Rotor for the parking brake of a lifting arm that swings 35 degrees up and down from level. The datum is the arm's pivot axis.

- It is carried by a 10 mm lug that hangs from the arm out to 140 mm radius. The lug has three 9 mm holes at 120 mm radius: one straight below the pivot with the arm level, the others 30 degrees to either side. M8 screws come through from the lug's side.
- The brake stands still, straight below the pivot. Its two 30 mm pads sit at 175 mm radius, 16.5 mm apart when open, and close by 4.5 mm together.
- The caliper's return springs come in to 202 mm radius.
- Both pads must bear fully at every arm angle, with a drag of 3.1 kN in all.
- It must stay replaceable. Indoors, 40 a year.

The arm turns only 70 degrees, so a full disc would be mostly waste. I cut a ring sector from 12 mm S355 by laser; 12 mm is what the pads' gap leaves after their 4.5 mm of travel.

The pads sweep from 160 to 190 mm radius. The outer edge is at 193, which keeps 9 mm from the springs. The inner edge is at 100, behind the screws. The sector spans 42 degrees to either side: at the end of the swing the pad's centre is still 175 x sin 7° = 21 mm from the edge, so the 15 mm pad radius has 6 mm to spare.

The three holes are threaded M8 in the sector itself, so no nuts stand in the caliper's way and a worn rotor unscrews. Zinc plating keeps rust off until the pads have worn their track.

CAD program (CadQuery, mm):

```python
"""Brake sector. Screwed to its lug, it runs through the lift brake."""

import math
import cadquery as cq

LIFT_LIMIT = 35
DISC_T = 12
SECTOR_R = (100, 193)
SECTOR_SCREW_R = 120
SECTOR_SCREW_STEP = 30


def sin(angle):
    return math.sin(math.radians(angle))


def cos(angle):
    return math.cos(math.radians(angle))


def polar(radius, angle):
    return radius * cos(angle), radius * sin(angle)


SECTOR_SCREWS = [polar(SECTOR_SCREW_R, k * SECTOR_SCREW_STEP - 90) for k in (-1, 0, 1)]


def sector(inner, outer):
    start, end = (side * (LIFT_LIMIT + 7) - 90 for side in (-1, 1))
    return (
        cq.Workplane("XY")
        .moveTo(*polar(inner, start))
        .lineTo(*polar(outer, start))
        .threePointArc((0, -outer), polar(outer, end))
        .lineTo(*polar(inner, end))
        .threePointArc((0, -inner), polar(inner, start))
        .close()
    )


result = (
    sector(*SECTOR_R)
    .extrude(DISC_T)
    .faces(">Z")
    .workplane(origin=(0, 0, 0))
    .pushPoints(SECTOR_SCREWS)
    .hole(8)
)
```
